Joins the top of a lift column to a slim post behind it and stops the lift at the upper end of its travel. Used indoors, 100 a year.

Origin: centre of the column's top face; x right, y to the rear. Both tops are level.
- Column, 30 x 40 mm: M5 threads at (-5,±11).
- Post, 20 x 10 mm, centred at (35,144): M4 threads at (30,144) and (40,144).
- A rubber buffer, 10 mm across with an M4 stud 6 mm long, hangs below at (33,38). Allow for 130 N upward on it from the lift.
- A cable chain's loop rises past this level between column and post. It fills x 27 to 55 and y 48 to 139 and must not be touched.
- On the column's right face, below its top, stand a guide rail and a gear rack, out to x = 25; they should be covered from above.

The chain's loop blocks the straight line from column to post, so the plate goes round it: a bar 12 mm wide runs beside the loop, 3 mm clear, and turns right at the end to reach the post. One flat outline does all this, so it is laser-cut from plate and only the holes are drilled.

Thickness comes from the buffer. Its stud needs 6 mm of thread, and its force bends the plate: 130 N x 47 mm from the column's screws is 6.1 N m. Across some 45 mm of net width, 6 mm plate then sees 23 MPa, which is little for 6061-T6.

The bar to the post only steadies it and can be slim. Over the column the plate runs out to x = 25 and covers rail and rack. Inner corners are rounded by 3.5 to 6 mm, where the bar meets the wider parts.

The model, in CadQuery:

```python
"""Column tie. Caps the column, carries the upper buffer and passes beside the chain to its post."""

import cadquery as cq

SIDES = (-1, 1)
CLEAR = {2: 2.4, 3: 3.4, 4: 4.5, 5: 5.5, 8: 9}  # ISO 273 clearance holes
COLUMN = (-291, -78)
COLUMN_W = 30
COLUMN_D = 40
COLUMN_FACE = COLUMN[0] + COLUMN_W / 2
TIE_T, TIE_SCREWS = 6, [(-5, s * 11) for s in SIDES]
RAIL_15 = {"length": 610, "w": 15, "h": 10, "waist": 12.6, "pitch": 40, "sink": 4.5, "top": 16, "gap": 4, "block": (58.8, 43.4, 32), "holes": (25, 25), "deep": 4}
RACK_MODULE, RACK_PINION_TEETH = 1, 20  # greased and unhardened: the flanks bear 300 MPa at the rated 75 N
RACK_W = 10
RACK_LINE = -97
PINION = (COLUMN_FACE + RAIL_15["top"], RACK_LINE - RACK_MODULE * RACK_PINION_TEETH / 2, 246)
BUFFER = (-258, -40)
LIFT_T = 8
LIFT_OUTLINE = [(-129, -34), (55, -34), (55, 33), (77, 33), (77, 78), (17, 78), (17, 33), (-65, 33), (-65, 20), (-129, 20)]
CHAIN_T = 15
CHAIN_R = 38
CHAIN_Y = PINION[1] + LIFT_OUTLINE[3][0]
CHAIN_SCREW_X = PINION[0] + LIFT_T / 2
CHAIN_POST_W, CHAIN_POST_T = 20, 10
CHAIN_POST_Y = CHAIN_Y + 2 * CHAIN_R + CHAIN_T
CHAIN_POST, CHAIN_POST_SCREWS = (CHAIN_SCREW_X, CHAIN_POST_Y + CHAIN_POST_T / 2), [(s * 5, 0) for s in SIDES]
TIE_BAR = (-279, -267)


def local(points):
    """The same points, measured from the column's centre."""
    return [(x - COLUMN[0], y - COLUMN[1]) for x, y in points]


left, front, rear = COLUMN[0] - COLUMN_W / 2, COLUMN[1] - COLUMN_D / 2, COLUMN[1] + COLUMN_D / 2
end, right = CHAIN_POST_Y + CHAIN_POST_T, CHAIN_POST[0] + CHAIN_POST_W / 2
points = local([(left, front), (COLUMN_FACE + RACK_W, front), (COLUMN_FACE + RACK_W, rear), (BUFFER[0] + 6, BUFFER[1] - 6), (BUFFER[0] + 6, BUFFER[1] + 6), (TIE_BAR[1], BUFFER[1] + 6),
                (TIE_BAR[1], CHAIN_POST_Y + 0.5), (right, CHAIN_POST_Y + 0.5), (right, end), (TIE_BAR[0], end), (TIE_BAR[0], BUFFER[1]), (left, rear)])
radii = [1, 2, 6, 2, 2, 3.5, 3.5, 1, 1, 4, 6, 1]

tie = cq.Workplane("XY").polyline(points).close().extrude(TIE_T)
for (x, y), r in zip(points, radii):
    tie = tie.edges("|Z").edges(cq.selectors.NearestToPointSelector((x, y, TIE_T / 2))).fillet(r)

post_screws = local([(CHAIN_POST[0] + x, CHAIN_POST[1] + y) for x, y in CHAIN_POST_SCREWS])
tie = tie.faces(">Z").workplane(origin=(0, 0, 0)).pushPoints(TIE_SCREWS).hole(CLEAR[5])
tie = tie.faces(">Z").workplane(origin=(0, 0, 0)).pushPoints(post_screws).hole(CLEAR[4])
tie = tie.faces(">Z").workplane(origin=(0, 0, 0)).pushPoints(local([BUFFER])).hole(4)

result = tie
```
